- Function: lead vacuum from a standing hose into a turning, hollow spindle.
- Datum: underside of the fixed plate above, on the spindle's axis.
- Spindle nose: Ø6, starts at an Ø8 shoulder 3 mm above the datum, ends 11.5 mm below the datum, turns endlessly at up to 120 rpm.
- Bought parts to house: a ball bearing 6 x 13 x 5 and two lip seals 6 x 12 x 3.
- The plate has an Ø22 hole for the nose and three M3 threads at radius 14.5, 120° apart. Shoulder screws there are Ø4 and 5 mm long under the head.
- The plate isn't aligned exactly with the spindle: allow 0.7 mm each way.
- Hose elbow from below: M5 stud, 4 mm long.
- Vacuum 41 to 80 kPa; it draws the body upward with 28.3 mm² x 0.08 N/mm² = 2.3 N.
- Room: a motor stands 23 mm from the axis, and a pulley's Ø16 hub turns with the spindle 3.5 mm above the datum.
- Clean air, 15 to 35 °C; 150 a year.

Lip seals need a shaft that runs true to them, and the plate can't promise that. So the body rides on the spindle's nose by its own bearing, and the plate and its screws only set its height and stop it from turning.

Its Ø38 flange is 4.8 mm thick under 5 mm shoulders, so the screws never clamp it. The three Ø5.4 holes round the Ø4 shoulders give the 0.7 mm of float.

I turn it from 6061 and black anodise it. The seats for bearing and seals are bored in one chucking, which keeps them on one axis. The bearing's seat is Ø12.99, a light press. It starts in a collar that rises 2 mm into the plate's hole, which shortens the part below. Both seals follow in an Ø12 bore, whose mouth is opened to Ø12.3 to lead them in.

Under the seals an Ø8 chamber ends 2 mm below the nose, so air can leave the spindle freely. The M5 port opens straight into it.

CAD program (CadQuery, mm):

```python
"""Union body. Rides on the spindle's nose by its own bearing, with two lip seals; shoulder screws keep it on and from turning, and don't clamp it. M5 port below."""

import cadquery as cq

LEAD_IN = 0.3
SEAT_GRIP = 0.01
DECK_Z = 94.5
CHUCK_FACE = 145.5
CHUCK_T = 5
FLANGE_Z = CHUCK_FACE - CHUCK_T
NOSE_D = 6
SPINDLE_L = 89.5
POST_L = 28
MOTOR_PLATE_T = 4
MOTOR_PLATE_Z = DECK_Z - POST_L - MOTOR_PLATE_T
UNION_D, UNION_L = 18, 19.5
UNION_FLANGE_D, UNION_FLANGE_T, UNION_SCREW_R = 38, 4.8, 14.5
KEEPER_D = 4
UNION_HOLE_D = KEEPER_D + 1.4  # it floats by 0.7 each way
UNION_BEARING = (6, 8.2, 13, 5)  # 686
COLLAR_D, COLLAR_H = 17, 2
SEAL_FROM = UNION_BEARING[3] - COLLAR_H
SEAL_D, SEAL_T = 12, 3
SEAL_MOUTH_D, SEAL_LEAD_IN = 12.3, 0.4
UNION_ROOM_D, UNION_ROOM = NOSE_D + 2, SPINDLE_L - (FLANGE_Z - MOTOR_PLATE_Z) + 2
FITTING = 5


def turn(corners):
    """Revolves corners (r, z) about z."""
    return cq.Workplane("XZ").polyline(corners).close().revolve(360, (0, 0, 0), (0, 1, 0))


seat, collar, seal_floor = (UNION_BEARING[2] - SEAT_GRIP) / 2, COLLAR_D / 2, -SEAL_FROM - 2 * SEAL_T
body = turn([(seat, COLLAR_H - LEAD_IN), (seat + LEAD_IN, COLLAR_H), (collar - LEAD_IN, COLLAR_H), (collar, COLLAR_H - LEAD_IN), (collar, 0),
             (UNION_FLANGE_D / 2, 0), (UNION_FLANGE_D / 2, -UNION_FLANGE_T), (UNION_D / 2, -UNION_FLANGE_T), (UNION_D / 2, -UNION_L),
             (FITTING / 2, -UNION_L), (FITTING / 2, -UNION_ROOM), (UNION_ROOM_D / 2, -UNION_ROOM), (UNION_ROOM_D / 2, seal_floor), (SEAL_D / 2, seal_floor),
             (SEAL_D / 2, -SEAL_FROM - SEAL_LEAD_IN), (SEAL_MOUTH_D / 2, -SEAL_FROM), (seat, -SEAL_FROM)])
screw_holes = cq.Workplane("XY").polarArray(UNION_SCREW_R, 0, 360, 3).circle(UNION_HOLE_D / 2).extrude(-UNION_FLANGE_T)

result = body.cut(screw_holes)
```
